A technician wheels a refrigerant cart over oily workshop floors at 5 to 35 °C, and this rim carries one of its two tyres, under up to 441 N at walking pace. Taken from the wheel's centre and mid-plane, the solid rubber tyre is 203.2 mm across and 46.6 mm wide, with a foot 38 mm wide and 155.4 mm in bore that must be held sideways, and the rim turns on a steel sleeve of 15.875 mm diameter between washers 49 mm apart. On each side a cover, 134 mm across, grips the hub with a 21.9 mm bore out to 23.5 mm from the mid-plane and needs the space from 13 mm outward; 4,000 rims are made a year.

At 4,000 a year a moulded polypropylene rim needs no assembly of its own, and two slides in the mould form the well for the tyre. The flanges are 168 mm across, so the rubber stretches 168 / 155.4 - 1 = 8% to pass over one and then sits between them.

Inside the well the tyre grips two ribs 156 mm across. A solid band up to that size would be 9 mm thick and would sink as it cooled; with ribs the wall stays near 3.5 mm. The web is also 3.5 mm and has ten spokes on each side. They are 2.2 mm thick at the root and end 12.5 mm from the mid-plane, 0.5 mm short of the covers.

The hub is 48 mm long, which leaves 1 mm of end play. Its bore is moulded with draft from 15.2 mm and then reamed to a parallel 16.1 mm, so that it bears over its whole length.

The part in FreeCAD (millimetres):

```python
"""Wheel rim."""

import math

import FreeCAD as App
import Part
from FreeCAD import Vector

UP = Vector(0, 0, 1)
RIM_R = 84
RIM_W = 43
WELL_R = 69
RIM_WALL = 3.5
HUB_D = 22
HUB_L = 48
HUB_BORE = 16.1
HUB_CORE = 15.2  # the bore as moulded, before it is reamed
DRAFT = 0.01  # slope of the hub's walls
BEAD_R, BEAD_W, BEAD_RIB = 78, 38, 7  # the tyre is stretched onto two ribs in the rim's well
SPOKES, SPOKE_T, SPOKE_H = 10, 2.2, 12.5  # ribs on both sides of the web, under the covers


def outline(points, across, origin=Vector(0, 0, 0)):
    """A closed upright face through corners (u, v) or (u, v, radius), with u across and v up."""
    corners = [origin + across * point[0] + UP * point[1] for point in points]
    bends = []  # a sharp corner's point, or the start, middle and end of a round one
    for i, corner in enumerate(corners):
        if len(points[i]) == 2:
            bends.append([corner])
            continue
        radius = points[i][2]
        back = (corners[i - 1] - corner).normalize()
        ahead = (corners[(i + 1) % len(corners)] - corner).normalize()
        half_angle = back.getAngle(ahead) / 2
        reach = radius / math.tan(half_angle)
        middle = corner + (back + ahead).normalize() * (radius / math.sin(half_angle) - radius)
        bends.append([corner + back * reach, middle, corner + ahead * reach])
    edges = []
    for i, bend in enumerate(bends):
        edges.append(Part.LineSegment(bends[i - 1][-1], bend[0]).toShape())
        if len(bend) == 3:
            edges.append(Part.Arc(*bend).toShape())
    return Part.Face(Part.Wire(edges))


def turned(points):
    """A body of revolution about z through corners (r, z) or (r, z, radius)."""
    return outline(points, Vector(1, 0, 0)).revolve(Vector(0, 0, 0), UP, 360)


def make_rim_moulding():
    side, hub, web, band = RIM_W / 2, HUB_L / 2, RIM_WALL / 2, WELL_R + RIM_WALL - 0.4
    half = [(HUB_CORE / 2, 1), (HUB_CORE / 2 + DRAFT * hub, hub), (HUB_D / 2, hub), (HUB_D / 2 + DRAFT * (hub - web), web, 1),
            (WELL_R - 0.4, web, 1), (WELL_R, side, 1),
            (RIM_R, side), (RIM_R, BEAD_W / 2), (band, side - RIM_WALL, 1.5),
            (band, BEAD_RIB + 1.3, 1), (BEAD_R, BEAD_RIB + 1), (BEAD_R, BEAD_RIB - 1), (band, BEAD_RIB - 1.3, 1)]
    quarter = [(SPOKE_T / 2 - 0.2, SPOKE_H), (SPOKE_T / 2, web - 0.1, 1), (SPOKE_T, web - 0.1)]
    flank = quarter + [(y, -z, *rest) for y, z, *rest in quarter[::-1]]
    x0, x1 = HUB_D / 2 - 1, WELL_R + 1
    section = outline(flank + [(-y, *rest) for y, *rest in flank[::-1]], Vector(0, 1, 0), Vector(x0, 0, 0))
    spoke = section.extrude(Vector(x1 - x0, 0, 0))
    rim = turned(half + [(r, -z, *rest) for r, z, *rest in half[::-1]])
    spokes = [spoke.rotated(Vector(0, 0, 0), UP, i * 360 / SPOKES) for i in range(SPOKES)]
    return rim.fuse(spokes).removeSplitter()


moulding = make_rim_moulding()
bore = Part.makeCylinder(HUB_BORE / 2, HUB_L, Vector(0, 0, -HUB_L / 2))

result = moulding.cut(bore).removeSplitter()
Part.show(result)
```
